- Shuts the gap under a rover's overhanging side cover, above the tyres, against thrown-up spray. It also gives the removable cover panel something to be screwed to.
- Datum: the deck's top face; x from the rover's middle plane, y along it.
- Deck: its edge is at x 230. M4 screws come down through it at x 218, y ±30 and ±230, and can hold this part too.
- Cover panel: leans inward, 30° from upright. Its inner flange stands square to it, so it rises outward at 30°. This part lies on the flange's upper face.
- Panel screws, M4, come from below through the flange at y ±120, where its upper face is at x 235.7, 4.9 up. The flange's root is at x 241.8, 8.4 up. The flange ends at y ±190; beyond it only the panel's inner face is there, 3 mm further out than the root along the 30° slope.
- Tyres: below the overhang, from y -352 to -160 and from 194 to 386.
- Load: the panel's weight, about 6 N.
- 10 a year.

Two flat faces that meet at 30° mean one bend. I laser cut 2 mm 5052 sheet, which bends well, fold it once at a 2 mm radius and powder coat it black.

The foot starts at x 208 and lies on the deck under the four existing M4 screws, so the sill needs no fixings of its own there. Just short of the deck's edge it turns up by 30° and becomes the lip that the panel's flange lies against. The lip ends 0.5 mm short of the flange's root, which nearly closes the gap along the flange yet never props the panel off its seat. But the flange ends at y ±190, and the tyres lie mostly beyond that: there a lip of the same width would leave a slot of 3.5 mm to the panel. So the lip is 2.5 mm longer from y ±192 out to both ends, which leaves 1 mm.

Two millimetres of sheet hold no useful M4 thread, and nobody can reach a loose nut behind the closed panel. So the lip has 5.4 mm holes for clinch nuts at y ±120.

The length of 640 covers the screws and most of the run over the tyres.

CAD program (FreeCAD, mm):

```python
"""Sill. z is measured from the ground: the deck's top face, the datum, is at z = 267 (DECK_TOP)."""

import math
import FreeCAD as App
import Part
from FreeCAD import Vector

BOX_Z1 = 264
SHELL_TOP_BOSSES = [(218, 30), (218, 230), (30, 338)]
PLATE = 3
DECK_TOP = BOX_Z1 + PLATE
THIN, THIN_R = 2, 2  # sheet and bend radius
CLEARANCE = {3: 3.4, 4: 4.5, 5: 5.5, 6: 6.6, 8: 9}
CLINCH_HOLE = {3: 4.2, 4: 5.4, 5: 6.4}
FOOT, FOOT_Z = (253, 362), 268  # half width and half length of the outer faces
APEX, APEX_Z = (34, 42), 647
PANEL_T = 3
ANGLE_T = 2
SIDE_ANGLE_UP, SIDE_ANGLE_L = 10, 380  # the angle's height on the panel, and its length
TAPE_T = 1  # foam tape between the panel and the metal angle that forms its flange takes up their unlike growth
STIFFENER_DEPTH = PANEL_T + TAPE_T
SILL_L, SILL_X, SILL_GAP, SILL_SCREW = 640, 208, 0.5, (120, 13)  # a sill shuts the eaves over the tyres; its screws' y and depth under the face
SIDES = (1, -1)


def bore(part, d, z0, z1, places=((0, 0),)):
    return part.cut([Part.makeCylinder(d / 2, z1 - z0, Vector(x, y, z0)) for x, y in places])


def drill(part, places, d, depth):
    """Holes that go in against the z axis of each place."""
    hole = Part.makeCylinder(d / 2, depth, Vector(0, 0, -depth))
    return part.cut([hole.transformed(place.toMatrix()) for place in places])


RISE = APEX_Z - FOOT_Z
SILL_SLOPE = math.degrees(math.atan2(FOOT[0] - APEX[0], RISE))
# x runs out through the side face, z up along it
SILL_LIP = App.Placement(Vector(FOOT[0], 0, FOOT_Z), App.Rotation(Vector(0, 1, 0), -SILL_SLOPE)) * App.Placement(
    Vector(0, 0, SIDE_ANGLE_UP + ANGLE_T), App.Rotation())
SILL_TIP = -STIFFENER_DEPTH - ANGLE_T - SILL_GAP
SILL_END_TIP, SILL_NOTCH = -PANEL_T - 1, SIDE_ANGLE_L + 4  # beyond the angle's ends the lip reaches to 1 mm from the panel
SILL_KNEE = (DECK_TOP - SILL_LIP.Base.z) / math.sin(math.radians(SILL_SLOPE))
SILL_NUTS_AT = [SILL_LIP * App.Placement(Vector(-SILL_SCREW[1], s * SILL_SCREW[0], THIN), App.Rotation()) for s in SIDES]
SILL_HOLES = [(x, s * y) for x, y in SHELL_TOP_BOSSES if x > SILL_X for s in SIDES]


def make_sill():
    y = -SILL_L / 2
    slope = math.radians(SILL_SLOPE)
    outer_r = THIN_R + THIN
    centre = SILL_LIP.multVec(Vector(SILL_KNEE + outer_r * math.tan(slope / 2), y, outer_r))

    def bend(r):
        """Points at the start, middle and end of the bend, from the flat to the lip."""
        return [centre + Vector(r * math.sin(a), 0, -r * math.cos(a)) for a in (0, slope / 2, slope)]

    outer, inner = bend(outer_r), bend(THIN_R)
    low, high = Vector(SILL_X, y, DECK_TOP), Vector(SILL_X, y, DECK_TOP + THIN)
    tip_low, tip_high = (SILL_LIP.multVec(Vector(SILL_END_TIP, y, h)) for h in (0, THIN))
    profile = Part.Wire([
        Part.LineSegment(low, outer[0]).toShape(),
        Part.Arc(*outer).toShape(),
        Part.LineSegment(outer[2], tip_low).toShape(),
        Part.LineSegment(tip_low, tip_high).toShape(),
        Part.LineSegment(tip_high, inner[2]).toShape(),
        Part.Arc(*reversed(inner)).toShape(),
        Part.LineSegment(inner[0], high).toShape(),
        Part.LineSegment(high, low).toShape(),
    ])
    sill = Part.Face(profile).extrude(Vector(0, SILL_L, 0))
    notch = Part.makeBox(10, SILL_NOTCH, 10, Vector(SILL_TIP, -SILL_NOTCH / 2, -5))
    sill = sill.cut(notch.transformed(SILL_LIP.toMatrix()))  # room for the angle's upright leg
    sill = bore(sill, CLEARANCE[4], DECK_TOP, DECK_TOP + THIN, SILL_HOLES)
    return drill(sill, SILL_NUTS_AT, CLINCH_HOLE[4], THIN)


result = make_sill()
Part.show(result)
```
